Students sort metal workpieces from plastic ones, and each cell comes with four metal ones, 160 a year. They ride on a 70 mm belt, stop in a round notch of 20 mm radius and are put by a robot into Ø42 pockets 3 mm deep. Light sensors look across 7 mm above the belt, and an inductive sensor, which sees all metals at up to 8 mm, looks down from 18 mm above it; the pieces get handled and dropped every day.

A disc looks the same to the gripper and the sensors whichever way it is turned. The notch sets its diameter at 40 mm, which leaves 1 mm all round in the pocket.

The height is free within limits. At 15 mm the top passes 3 mm under the inductive sensor, well inside its 8 mm, and the light beam crosses almost at mid-height. When the disc lies in a pocket, 12 mm stand out for the gripper.

The sensor sees all metals alike, so steel brings nothing but weight. In 6061 a disc weighs π/4 × 4² × 1.5 × 2.7 = 51 g, about a third of a steel one. It is turned and parted from bar. Chamfers of 1 mm on both edges guide it into the pocket and take the sharpness off for hands.

CAD program (build123d, mm):

```python
"""Metal workpiece."""

from math import radians, sin, tan
from types import SimpleNamespace as Sizes
from build123d import *

WORKPIECE = Sizes(d=40, h=15, edge=1)


class Round(float):
    """Marks a corner of a profile as a radius; a plain number there is a chamfer."""


def outline(points):
    """A face in XY through (x, y) or (x, y, corner)."""
    ends = []
    for k, (x, y, *corner) in enumerate(points):
        here = Vector(x, y)
        if not corner:
            ends.append((here, None, here))
            continue
        back, on = ((Vector(*p[:2]) - here).normalized() for p in (points[k - 1], points[(k + 1) % len(points)]))
        size, half = corner[0], radians(back.get_angle(on)) / 2
        if isinstance(size, Round):
            ends.append((here + back * (size / tan(half)), here + (back + on).normalized() * (size / sin(half) - size), here + on * (size / tan(half))))
        else:
            ends.append((here + back * size, None, here + on * size))
    edges = []
    for (first, middle, last), following in zip(ends, ends[1:] + ends[:1]):
        if middle is not None:
            edges.append(Edge.make_three_point_arc(first, middle, last))
        elif (last - first).length > 1e-6:
            edges.append(Edge.make_line(first, last))
        if (following[0] - last).length > 1e-6:
            edges.append(Edge.make_line(last, following[0]))
    return Face(Wire(edges))


def half_section(*points):
    """The face to revolve about Z, through (diameter, z) or (diameter, z, corner)."""
    return Plane.XZ * outline([(d / 2, *rest) for d, *rest in points])


w = WORKPIECE
with BuildPart() as p:
    revolve(half_section((0, 0), (w.d, 0, w.edge), (w.d, w.h, w.edge), (0, w.h)), Axis.Z)

result = p.part
```
